Rear half of the splash cover round a printer's moving column.

- Datum: the seam plane with the front half, middle of the column's width, top of the foot plate.
- Front half: 75 wide outside, walls 2.5; from 132 up, its sides flare out to 89 wide at the foot, while the inside stays straight. It has a clearance hole for M3 in the near side wall, 7 ahead of the seam and 93 up, with 2.5 of wall under the screw's head.
- Spine: its flat side lies 35 to the far side, with M3 threads 8 behind the seam, 147 and 179 up. It reaches 21 behind the seam.
- Motor inside: 42.3 square, its screw heads 212 up.
- Seven hoses and leads, 2.5 to 6 mm thick with plugs on, enter through the near side between 102 and 179 up, across the seam. Five leave through the top, 24 to the near side, also across the seam.
- Behind it, the loop of lines lies 27 from the seam when the column is at the rear end of its travel. With the column run 100 forward, there is free room to 120 from the seam.
- Must come off to the rear with the lines in place. Carries only its own weight and a hand's touch. Fifty a year.

The lines decide the split. Both openings, in the side and in the top, run across the seam, so each half has only an open notch. The lines are laid in with their plugs on, and the back slides up to them from behind.

- Walls are 2.5 mm above the flare, like those of the front half. The inside is 70 wide and ends 212.5 above the foot, just over the motor's screws.
- On the far side, two screws go straight into the spine.
- There is no spine on the near side, so a tongue 10 high and 8 thick reaches 12 mm past the seam, under the front half. It holds a threaded insert for that half's screw and keeps the two walls in line.
- To come off, the back moves 33 mm to the rear, until the tongue has passed the spine (12 + 21). It is 24 mm deep, so this takes 57 mm behind the seam. At the rear end of the travel the lines are in the way, so the column is run forward first.
- A gap of 0.4 mm at the seam allows for print tolerance.
- The sides flare outward toward the foot, by 7 mm each. The inside stays straight, so the flare is solid, and the side walls are 9.5 mm thick at the foot.

At fifty a year, with a tongue and side openings, it is printed in PA12 powder and painted white.

The model, in CadQuery:

```python
"""Column back. X points to the rear and Y to the far side; the seam is at x = 1, and the top of the foot plate at z = 12."""

import cadquery as cq

BOTH = (-1, 1)
CLEAR = {2.5: 2.9, 3: 3.4, 4: 4.5, 5: 5.5, 6: 6.6}
FOOT_T = 12
COLUMN_X, COLUMN_W, COLUMN_TOP, COLUMN_SEAM, SHELL_T = (-48, 25), 75, 227, 1, 2.5
COLUMN_SCREWS, COLUMN_JOINT = [(x, z) for x in (-24, 9) for z in (159, 191)], (-6, 105)
SIDE_SLOT_X = (-3.5, 5)
SIDE_SLOT_Z = (114, 191)
LINES_Y = -24
ARCH_FEET = (-83, -10)


def span(width, middle=0):
    return middle - width / 2, middle + width / 2


def block(xs, ys, zs):
    size = [b - a for a, b in (xs, ys, zs)]
    return cq.Workplane("XY").box(*size, centered=False).translate((xs[0], ys[0], zs[0]))


def column_shell():
    """The cover, open below and to the front, flared at the foot."""
    (x0, x1), w, low = COLUMN_X, COLUMN_W / 2, FOOT_T + 0.3
    shell = (
        block((x0, x1), (-w, w), (low, COLUMN_TOP))
        .edges("|Z and >X").fillet(4)
        .faces(">Z").edges("not <X").fillet(1.8)
    )
    for s in BOTH:
        root = [(-35, s * (w - 1)), (-20, s * (w + 7)), (x1 - 5, s * (w + 7)), (x1 - 1, s * (w - 1))]
        crest = [(-8, s * (w - 1)), (-7, s * (w - 0.4)), (x1 - 5, s * (w - 0.4)), (x1 - 4, s * (w - 1))]
        wires = [
            cq.Wire.makePolygon([cq.Vector(x, y, z) for x, y in points], close=True)
            for points, z in ((root, low), (crest, 152))
        ]
        shell = shell.union(cq.Workplane(obj=cq.Solid.makeLoft(wires, True)))

    hollow = block((x0 - 1, x1 - SHELL_T), span(COLUMN_W - 2 * SHELL_T), (0, COLUMN_TOP - SHELL_T))
    side_slot = block(SIDE_SLOT_X, (-w - 8, -w + 3), SIDE_SLOT_Z).edges("|Y").fillet(2)
    top_slot = (
        block(span(38, ARCH_FEET[1]), span(9, LINES_Y), (COLUMN_TOP - 3, COLUMN_TOP))
        .edges("|Z").fillet(3)
    )
    screws = (
        cq.Workplane("XZ", origin=(0, w, 0))
        .pushPoints(COLUMN_SCREWS)
        .circle(CLEAR[3] / 2)
        .extrude(SHELL_T)
    )
    return shell.cut(hollow).cut(side_slot).cut(top_slot).cut(screws)


(x, z), inside = COLUMN_JOINT, SHELL_T - COLUMN_W / 2

front = block((COLUMN_X[0] - 10, COLUMN_SEAM + 0.2), span(COLUMN_W + 40), (0, COLUMN_TOP + 10))

tongue = (
    block((x - 5, COLUMN_SEAM + 10), (inside, inside + 8), (z - 5, z + 5))
    .edges("|Y and <X").fillet(3)
)
insert_hole = cq.Workplane("XZ", origin=(x, inside + 8, z)).circle(2).extrude(8)

result = column_shell().cut(front).union(tongue).cut(insert_hole)
```
